The mainspring of a wind-up toy pulls on this hub, which drives the main gear one way and slips past it in winding. Positions run along the arbor from the middle plane, positive toward the knob.

- Arbor: 1.5 mm, with a square head 1.9 mm across flats and 2.6 mm over corners, from −4.45 to −2.45. The hub goes on from the positive end and turns with it.
- Spring: 4 mm wide strip from −4.45 to −0.45. Its eye is 6.1 mm inside; a tang bends inward to 2.4 mm from the axis. It lies in place first, at any angle, and should survive backward turning.
- A plate from −0.3 to 0, with a 5.7 mm hole, is fitted over the hub afterwards.
- Case: its floor, at −4.6, lies under the hub's end.
- Main gear: four springy pawls, 90° apart, from 0.45 to 1.75, their tips 2.27 mm from the axis. A 2.8 mm pilot fills its centre over the same length.
- Torque 50 N mm; 50,000 a year.

Two diameters follow from the plate: a 6 mm core below it for the spring, and a ratchet 5.2 mm across that passes its hole. Both are one acetal moulding, parted between them.

A cone, 4.4 mm at its end, enters inside the tang at any angle. In the first turn a 0.7 mm step catches the tang; turned backward, the flat beside the step lets it ride out instead of breaking.

Six saw teeth meet four pawls, so two pawls drive at a time, and a new pair falls in every 30°. At 50 N mm they share 50/2.43 = 21 N. On faces about 0.33 × 1.15 mm that is 27 MPa.

A well 3 mm across and 1.2 mm deep takes the gear's pilot. It leaves 0.75 mm of wall under the teeth. The square socket is 0.04 mm tight on the arbor's head and 2 mm deep, so the hub is pressed home against a floor. The gate lies in a dimple, below the running face.

The model, in FreeCAD:

```python
"""Ratchet hub. Saw teeth round a well for the main gear's pilot; below the divider, the core. Its coned nose enters the spring's eye at any angle,
its step catches the tang in the first turn, and its flat lets the tang ride out if the knob is turned back.
Z runs toward the knob, and its zero lies at the brief's 0.45, where the pawls begin."""

import math
import FreeCAD as App
import Part
from FreeCAD import Vector


def polar(radius, angle, centre=(0, 0)):
    return centre[0] + radius * math.cos(math.radians(angle)), centre[1] + radius * math.sin(math.radians(angle))


SHAFT_D = 1.5
SLIP = 0.05
END_PLAY = 0.15
LEG_PLAY = 0.1
TOUCH = 0.02
TIGHT = 0.04  # the plain press fits; flats carry their torque
LEAD_IN = 0.2
DIMPLE_D, DIMPLE_H = 0.7, 0.25  # a gate's stub stays inside its dimple
CASE_SIDE = 5.6
WALL = 1
DIVIDER_T = 0.3
STRIP_T = 0.1
STRIP_W = 4
TANG_R = 0.45
TANG_L = 0.3
CORE_D, CORE_FLAT, NOSE_D, NOSE_L = 6, 0.7, 4.4, 1  # the nose is smaller than the tang's circle
WRAP_R = CORE_D / 2 + STRIP_T
TANG_TIP = (WRAP_R - TANG_R - TANG_L, -TANG_R)
INSIDE = CASE_SIDE - WALL
SPRING_PLANE = END_PLAY - INSIDE
PARTING = SPRING_PLANE + STRIP_W + END_PLAY
DECK = PARTING + DIVIDER_T
MAIN_PLANE = DECK + 3 * END_PLAY  # the main gear clears the divider with all its end play and tilt
CORE_TOP = PARTING - 2 * END_PLAY - MAIN_PLANE
RATCHET_TEETH, RATCHET_ROOT, RATCHET_TIP, RATCHET_RAMP, RATCHET_LAND, RATCHET_AT = 6, 2.25, 2.6, 24, 2, 30
PAWL_W = 1.3
PILOT_D = 2.8
CORE_GATE = (1.6, 0, SPRING_PLANE - MAIN_PLANE)
HEAD_AF, HEAD_D, HEAD_L = 1.9, 2.6, 2  # the arbor's square head drives the hub and stops it


def bore(diameter, mouth, start, end):
    """A hole up Z with a lead-in at its mouth, kept clear at the lead-in's width from the start."""
    r = diameter / 2
    points = [(0, start), (r + LEAD_IN, start), (r + LEAD_IN, mouth), (r, mouth + LEAD_IN), (r, end), (0, end), (0, start)]
    profile = Part.Face(Part.makePolygon([Vector(x, 0, z) for x, z in points]))
    return profile.revolve(Vector(0, 0, 0), Vector(0, 0, 1), 360)


def dimple(place):
    """The recess round a pin gate, in a face that looks along Z either way."""
    return Part.makeCylinder(DIMPLE_D / 2, 2 * DIMPLE_H, Vector(*place) - Vector(0, 0, DIMPLE_H))


def square(across, corners, depth):
    """A square with its corners left round, as the header forms it."""
    block = Part.makeBox(across, across, depth, Vector(-across / 2, -across / 2, 0))
    return block.common(Part.makeCylinder(corners / 2, depth))


def socket(across, corners, depth):
    """The room for a shaft's flats, from a mouth at the origin up Z, with a lead-in."""
    wide = LEAD_IN / 2
    narrow = wide - LEAD_IN * math.tan(math.radians(30))
    a, b = across / 2 + wide, across / 2 + narrow
    flats = Part.makeWedge(-a, 0, -a, -b, -b, a, LEAD_IN, a, b, b)  # narrows along Y
    flats = flats.rotated(Vector(0, 0, 0), Vector(1, 0, 0), 90)
    lead_in = flats.common(Part.makeCone(corners / 2 + wide, corners / 2 + narrow, LEAD_IN))
    return square(across, corners, depth).fuse(lead_in).removeSplitter()


top, foot = PAWL_W - END_PLAY, SPRING_PLANE - MAIN_PLANE
step = (CORE_D / 2 - CORE_FLAT, TANG_TIP[1] + STRIP_T / 2 + TOUCH)

# the core, with its step's two corners rounded
core_r = CORE_D / 2
lip_r = TANG_R - STRIP_T / 2
lip_y = step[1] + lip_r
lip = (math.sqrt((core_r - lip_r) ** 2 - lip_y ** 2), lip_y)
lip_angle = math.degrees(math.atan2(lip[1], lip[0]))
inner = (step[0] + STRIP_T, step[1] - STRIP_T)

flat_end = Vector(step[0], -math.sqrt(core_r ** 2 - step[0] ** 2), foot)
flat_top = Vector(step[0], inner[1], foot)
step_start = Vector(inner[0], step[1], foot)
step_end = Vector(lip[0], step[1], foot)
rim = Vector(*polar(core_r, lip_angle), foot)
core = Part.Wire([
    Part.LineSegment(flat_end, flat_top).toShape(),
    Part.Arc(flat_top, Vector(*polar(STRIP_T, 135, inner), foot), step_start).toShape(),
    Part.LineSegment(step_start, step_end).toShape(),
    Part.Arc(step_end, Vector(*polar(lip_r, (lip_angle - 90) / 2, lip), foot), rim).toShape(),
    Part.Arc(rim, Vector(-core_r, 0, foot), flat_end).toShape(),
])
hub = Part.Face(core).extrude(Vector(0, 0, CORE_TOP - foot))

# the coned nose
cone_h = NOSE_L * (2 * CORE_D - NOSE_D) / (CORE_D - NOSE_D)
hub = hub.common(Part.makeCone(NOSE_D / 2, CORE_D, cone_h, Vector(0, 0, foot)))

# the saw teeth
pitch = 360 / RATCHET_TEETH
edges = []
for i in range(RATCHET_TEETH):
    angle = RATCHET_AT + i * pitch
    next_ramp = angle + pitch - RATCHET_RAMP
    points = [
        Vector(*polar(RATCHET_ROOT, angle - RATCHET_RAMP), CORE_TOP),
        Vector(*polar(RATCHET_TIP, angle - RATCHET_LAND), CORE_TOP),
        Vector(*polar(RATCHET_TIP, angle), CORE_TOP),
        Vector(*polar(RATCHET_ROOT, angle), CORE_TOP),
    ]
    edges += [Part.LineSegment(p, q).toShape() for p, q in zip(points, points[1:])]
    middle = Vector(*polar(RATCHET_ROOT, (angle + next_ramp) / 2), CORE_TOP)
    edges.append(Part.Arc(points[-1], middle, Vector(*polar(RATCHET_ROOT, next_ramp), CORE_TOP)).toShape())
ratchet = Part.Face(Part.Wire(edges)).extrude(Vector(0, 0, top - CORE_TOP))
hub = hub.fuse(ratchet).removeSplitter()

# the pilot's well, rounded at its floor
well = Part.makeCylinder(PILOT_D / 2 + LEG_PLAY, top + SLIP, Vector(0, 0, -SLIP))
well = well.makeFillet(LEAD_IN, [e for e in well.Edges if abs(e.CenterOfMass.z + SLIP) < TOUCH])
hub = hub.cut(well)

head = socket(HEAD_AF - TIGHT, HEAD_D - TIGHT, HEAD_L)
head.translate(Vector(0, 0, foot))
hub = hub.cut(head)
hub = hub.cut(bore(SHAFT_D + TOUCH, foot + HEAD_L, foot - 1, top))
hub = hub.cut(dimple(CORE_GATE))

result = hub.removeSplitter()
Part.show(result)
```
